- Roof of a robot's frame. Datum: robot axis and the plate's underside, front toward −y.
- It stands on four columns, tapped M6, at (±120, ±120).
- A 75 mm mast passes at (0, 115). Its collar stands on M4 posts at (0, 63) and (±45, 141). The worst push brings 150 N backward, 125 mm above the plate.
- A tank neck, 66 mm across, passes at (0, −58), with M4 lid posts at (±42, −58).
- A 620 g touch screen with 75 mm VESA threads leans back by 11°. The centre of its back is at y = −179, 94 mm below.
- A cover ring is fixed with M4 screws, 30 mm up, at 65° and 115° to each side of the front. Its inside radius is 180 there, and 187 at the plate.
- Mist; 300 a year.

Screen and cover ring need faces above and below the plate, so I bend them from it instead of adding brackets. That calls for an alloy that bends well: 4 mm 5052-H32, laser-cut and anodised against the mist.

The collar's load is hardest on the 25 mm strip behind the mast hole. 150 N x 125 mm over 78 mm between posts is 240 N, half at each rear post. At 75 mm from the column this gives 9 N·m. If the strip worked alone, 9000 / 67 mm³ = 135 MPa, below yield.

At the front a flange 103 mm wide runs down, leaning by the screen's 11°, with the four VESA holes and a 40 mm hole in the middle. Four tabs, 20 mm wide, turn up at the rim and take clinch nuts for the ring's screws. The disc is 180 mm in radius. Mast and neck get holes of 80 and 72 mm, so neither touches.

The model, in FreeCAD:

```python
"""Top plate."""

import math
import FreeCAD as App
import Part
from FreeCAD import Vector

TONGUE_R = 182
BAND_WALL = 2
BAND_DRAFT = 3
BEZEL_WALL = 2
SCREEN_Y, SCREEN_Z, SCREEN_TILT = -211, 759, 11
FILLER_Y = -58
MAST_Y = 115
COLLAR_BOLT_R = 52
CORNER = 120
ROOF_Z = 847
ROOF_R = 180
SHELF_T = 4
BAND_TABS = (-115, -65, 65, 115)
BAND_SCREW_Z = 877
TAB_W = 20
MAST_HOLE = 80
NECK_D = 64
LID_PITCH = 84
SCREEN_GASKET = 2
SCREEN_T = 29
VESA = 75
CLEAR = {3: 3.4, 4: 4.5, 5: 5.5, 6: 6.6}
CLINCH_HOLE = 5.4
SIDES = (1, -1)
X, Z = Vector(1, 0, 0), Vector(0, 0, 1)


def sin(angle):
    return math.sin(math.radians(angle))


def cos(angle):
    return math.cos(math.radians(angle))


def tan(angle):
    return math.tan(math.radians(angle))


def grid(width, length, centre=(0, 0)):
    """The four corners of a bolt pattern."""
    return [(centre[0] + i * width / 2, centre[1] + j * length / 2) for i in SIDES for j in SIDES]


def pair(pitch, y=0):
    return [(i * pitch / 2, y) for i in SIDES]


def ring(radius, angles, centre=(0, 0)):
    return [(centre[0] + radius * sin(a), centre[1] - radius * cos(a)) for a in angles]


def radial(angle, radius, z):
    """A place on the body's side, with its z pointing outward and its y up."""
    return App.Placement(Vector(), App.Rotation(Z, angle)) * App.Placement(Vector(0, -radius, z), App.Rotation(X, 90))


CORNERS = grid(2 * CORNER, 2 * CORNER)
COLLAR_BOLTS = ring(COLLAR_BOLT_R, (0, 120, 240))
COLLAR_POSTS = [(x, y + MAST_Y) for x, y in COLLAR_BOLTS]
LID_POSTS = pair(LID_PITCH, FILLER_Y)
SCREEN = App.Placement(Vector(0, SCREEN_Y, SCREEN_Z), App.Rotation(X, 90 - SCREEN_TILT))
SCREEN_BACK = BEZEL_WALL + SCREEN_GASKET + SCREEN_T


def bent(thickness, width, start, corner, end):
    """A strip along its middle line in the YZ plane, bent with an inside radius of one thickness."""
    radius = 1.5 * thickness
    a, b = (start - corner).normalize(), (end - corner).normalize()
    middle = (a + b).normalize()
    to_centre = middle * (radius / math.sin(a.getAngle(b) / 2))
    centre = corner + to_centre
    # directions from both legs towards the centre of the bend
    na = (to_centre - a * to_centre.dot(a)).normalize()
    nb = (to_centre - b * to_centre.dot(b)).normalize()

    def side(r):
        return [start + na * (radius - r), centre - na * r, centre - middle * r, centre - nb * r, end + nb * (radius - r)]

    i, o = side(thickness), side(2 * thickness)
    outline = [
        Part.LineSegment(i[0], i[1]),
        Part.Arc(i[1], i[2], i[3]),
        Part.LineSegment(i[3], i[4]),
        Part.LineSegment(i[4], o[4]),
        Part.LineSegment(o[4], o[3]),
        Part.Arc(o[3], o[2], o[1]),
        Part.LineSegment(o[1], o[0]),
        Part.LineSegment(o[0], i[0]),
    ]
    section = Part.Face(Part.Wire([g.toShape() for g in outline]))
    return section.translated(Vector(-width / 2, 0, 0)).extrude(Vector(width, 0, 0))


def holes(points, d, on=App.Placement(), depth=None):
    """Cutters along the place's z: through all, or through a sheet of a given depth below the place."""
    bottom, height = (-depth - 1, depth + 2) if depth else (-1000, 2000)
    return [Part.makeCylinder(d / 2, height, Vector(x, y, bottom)).transformed(on.toMatrix()) for x, y in points]


def tab(plate, angle, face, thickness, reach, hole_z, width=TAB_W, hole=CLINCH_HOLE):
    """A tab bent up or down from the rim of a round plate, between two reliefs, with a hole for a clinch nut or a fitting."""
    root = face - 3 * thickness
    relief_w = width + 4 * thickness
    relief = Part.makeBox(relief_w, 60, 4 * thickness, Vector(-relief_w / 2, -root - 60, -2 * thickness))
    middle = face - thickness / 2
    strip = bent(
        thickness,
        width,
        Vector(0, -(root - 1), thickness / 2),
        Vector(0, -middle, thickness / 2),
        Vector(0, -middle, reach),
    )
    relief = relief.rotated(Vector(), Z, angle)
    strip = strip.rotated(Vector(), Z, angle)
    strip = strip.cut(holes([(0, 0)], hole, radial(angle, face, hole_z), thickness))
    return plate.cut(relief).fuse(strip).removeSplitter()


def tab_face(radius, width=TAB_W):
    """Where a flat tab meets the inside of a round cover with both its edges."""
    return math.sqrt(radius ** 2 - width ** 2 / 4) - 0.05


def tongue_r(z):
    """The outside radius of the cover ring near its screws, at a height z above the floor."""
    return TONGUE_R - (z - BAND_SCREW_Z) * tan(BAND_DRAFT)


BAND_TAB_R = tab_face(tongue_r(BAND_SCREW_Z + 8) - BAND_WALL)

t = SHELF_T
lowered = App.Placement(Vector(0, 0, -ROOF_Z), App.Rotation()) * SCREEN
foot = lowered.multVec(Vector(0, -VESA / 2 - 12, -SCREEN_BACK - t / 2))
knee = foot.y + (t / 2 - foot.z) * tan(SCREEN_TILT)

plate = Part.makeCylinder(ROOF_R, t)
plate = plate.cut(Part.makeBox(2 * ROOF_R, ROOF_R, t + 2, Vector(-ROOF_R, knee + 2 * t - ROOF_R, -1)))
shelf = bent(t, VESA + 28, Vector(0, knee + 3 * t, t / 2), Vector(0, knee, t / 2), foot)
plate = plate.fuse(shelf).removeSplitter()

back = lowered * App.Placement(Vector(0, 0, -SCREEN_BACK), App.Rotation())
plate = plate.cut(holes(grid(VESA, VESA), CLEAR[4], back, t))  # VESA 75
plate = plate.cut(holes([(0, 0)], 40, back, t))

for angle in BAND_TABS:
    plate = tab(plate, angle, BAND_TAB_R, t, BAND_SCREW_Z - ROOF_Z + 8, BAND_SCREW_Z - ROOF_Z)

plate = plate.cut(
    holes(CORNERS, CLEAR[6])
    + holes(COLLAR_POSTS + LID_POSTS, CLEAR[4])
    + holes([(0, MAST_Y)], MAST_HOLE)
    + holes([(0, FILLER_Y)], NECK_D + 8)
)

result = plate.removeSplitter()
Part.show(result)
```
